- Fixes a thin crown gear to a toy car's axle. Datum: the gear's back face; plus is toward its teeth.
- Gear: 0.4 mm sheet, hole 3.24 mm, flat floor out to 3.4 mm radius.
- Axle: knurled 2.07 mm from -2.2 to 0.8, where a 2.4 mm shoulder stands. It is plain 2.0 mm on the minus side and enters from the plus side.
- A pinion 5.1 mm across crosses above the axle, its axis at +4.28. Its lower end is 2.35 mm from the axle's centre.
- The gear must not turn or wobble on the hub.
- Torque: 6.2 N mm with the wheels held.
- 50,000 a year.

Thin sheet can't grip an axle by itself, so it gets a brass hub, turned and drilled from bar. C260 is ductile enough for its spigot to be rolled over the gear.

The body is 4.4 mm across and gives the gear a flat seat 0.6 mm wide all round the 3.2 mm spigot. The rolled head is 4.2 mm across and 0.4 mm high. It ends at 0.8 mm, on the axle's shoulder, and so sets the gear's position with no gauge. The nearest side of the pinion is at 1.73 mm, so the head clears it.

The bore is 2.05 mm, 0.02 mm tight on the knurl. The hub is 4.8 mm long in all: 3 mm grips the knurl, and the rest runs on along the plain axle and helps to keep the gear square. A 3.2 mm nose forms the far end.

The model, in FreeCAD:

```python
"""Crown hub."""

import math

import FreeCAD as App
import Part
from FreeCAD import Vector

CHAMFER = 0.15
CROWN_T = 0.4
CROWN_HUB_D, CROWN_HUB_L, CROWN_NOSE, CROWN_NOSE_L, CROWN_BORE = 4.4, 3.4, 3.2, 0.6, 2.05
SPIGOT_D = 3.2
RIVET_D = 4.2
RIVET_H = 0.4


def rounded(corners):
    """A polygon of (x, z) or (x, z, radius) corners."""
    points = [Vector(c[0], 0, c[1]) for c in corners]
    bends = []  # each corner's point, or the start, middle and end of its arc
    for i, (corner, p) in enumerate(zip(corners, points)):
        if len(corner) == 2:
            bends.append([p])
            continue
        radius = corner[2]
        back = (points[i - 1] - p).normalize()
        ahead = (points[(i + 1) % len(points)] - p).normalize()
        half = back.getAngle(ahead) / 2
        start = p + back * (radius / math.tan(half))
        middle = p + (back + ahead).normalize() * (radius / math.sin(half) - radius)
        end = p + ahead * (radius / math.tan(half))
        bends.append([start, middle, end])
    edges = []
    for i, bend in enumerate(bends):
        edges.append(Part.LineSegment(bends[i - 1][-1], bend[0]).toShape())
        if len(bend) == 3:
            edges.append(Part.Arc(*bend).toShape())
    return Part.Face(Part.Wire(edges))


def spun(corners):
    """A turned piece, from the (radius, z) corners of its half section."""
    turned = rounded(corners).revolve(Vector(0, 0, 0), Vector(0, 0, 1), 360)
    return Part.makeSolid(turned.Shells[0])


def rivet(bore, spigot, head, z, way, closed):
    """The end of a hollow spigot above z, from its outside to its bore: rolled over, or as turned with the same metal."""
    if closed:
        return [(spigot / 2, z), (head / 2, z), (head / 2, z + way * RIVET_H, 0.25), (bore / 2, z + way * RIVET_H)]
    length = 0.95 * RIVET_H * (head ** 2 - bore ** 2) / (spigot ** 2 - bore ** 2)
    return [(spigot / 2, z + way * length), (bore / 2, z + way * length)]


def crown_hub_profile(closed):
    nose = -CROWN_HUB_L - CROWN_NOSE_L
    return [(CROWN_BORE / 2, nose), (CROWN_NOSE / 2, nose), (CROWN_NOSE / 2, -CROWN_HUB_L), (CROWN_HUB_D / 2 - CHAMFER, -CROWN_HUB_L), (CROWN_HUB_D / 2, CHAMFER - CROWN_HUB_L),
            (CROWN_HUB_D / 2, 0), (SPIGOT_D / 2, 0), *rivet(CROWN_BORE, SPIGOT_D, RIVET_D, CROWN_T, 1, closed)]


closed = True

hub = spun(crown_hub_profile(closed))

result = hub
Part.show(result)
```
